- The back frame of a pushed chair: the carer holds its top, and the backrest and the armrests' rear ends hang on it.
- Datum: top of the seat frame, measured up the posts. With the seat up, this is 456 mm above the floor.
- Sockets: two, 386 mm between centres, 22.6 mm bore, 72 mm high, each with an M6 cross bolt at 60 mm.
- Armrests: M6 bolts across the posts at 215 mm.
- Backrest lugs: 25 mm wide, welded to straight post at 253 and 429 mm.
- Hands should find the grip 900 to 1,000 mm above the floor.
- Load: 400 N fore or aft at the top.
- Gripped daily, wiped with cleaner.
- 20 a year.

A single tube bent twice gives both posts and the grip without a joint. With its top 495 mm up, the grip is about 950 mm above the floor.

Tube of 22.2 x 1.5 mm fits the sockets with 0.4 mm to spare. The worst section is at the socket's mouth: each post takes 200 N on a 423 mm lever, and 84,600 / 474 mm³ = 178 MPa. S355 gives a factor of two; S235 would leave little.

The bends have a 45 mm radius, so the posts stay straight up to 450 mm, above the upper lugs' edge at 441.5. The bolt holes, 6.6 mm, are drilled across both posts in a jig after bending, so that they line up. They lie at the sides, where a fore-and-aft pull stresses the tube least. Chrome plating, put on after the lugs are welded, stands up to hands and cleaner.

CAD program (build123d, mm):

```python
"""Hoop."""

import math
from build123d import *

M6_CLEAR = 6.6
SEAT_TOP = 433
BOARD_T = 12
COVER_T = 1
SEAT_FOAM = 30
CRADLE_TOP = SEAT_TOP - 2 * COVER_T - SEAT_FOAM - BOARD_T
CRADLE_X = 193
TUBE_D, TUBE_WALL, TUBE_BEND = 22.225, 1.5, 45
HOOP_LEAN, HOOP_FOOT, HOOP_H = 2.5, 3, 495
SOCKET_BOLT = 60
REST_Z = 604
REST_ON_HOOP = (REST_Z - CRADLE_TOP) / math.cos(math.radians(HOOP_LEAN))


def bent_tube(corners):
    """Chair tube through corners in x and z; it starts upward."""
    with BuildPart() as tube:
        with BuildLine(Plane.XZ) as path:
            FilletPolyline(*corners, radius=TUBE_BEND)
        with BuildSketch(Plane.XY.offset(corners[0][1])):
            with Locations((corners[0][0], 0)):
                Circle(TUBE_D / 2)
                Circle(TUBE_D / 2 - TUBE_WALL, mode=Mode.SUBTRACT)
        sweep(path=path.line)
    return tube.part


with BuildPart() as hoop:
    add(bent_tube([(-CRADLE_X, HOOP_FOOT), (-CRADLE_X, HOOP_H), (CRADLE_X, HOOP_H), (CRADLE_X, HOOP_FOOT)]))
    with Locations(*[Location((0, 0, z), (0, 90, 0)) for z in (SOCKET_BOLT, REST_ON_HOOP)]):
        Cylinder(M6_CLEAR / 2, 3 * CRADLE_X, mode=Mode.SUBTRACT)

result = hoop.part
```
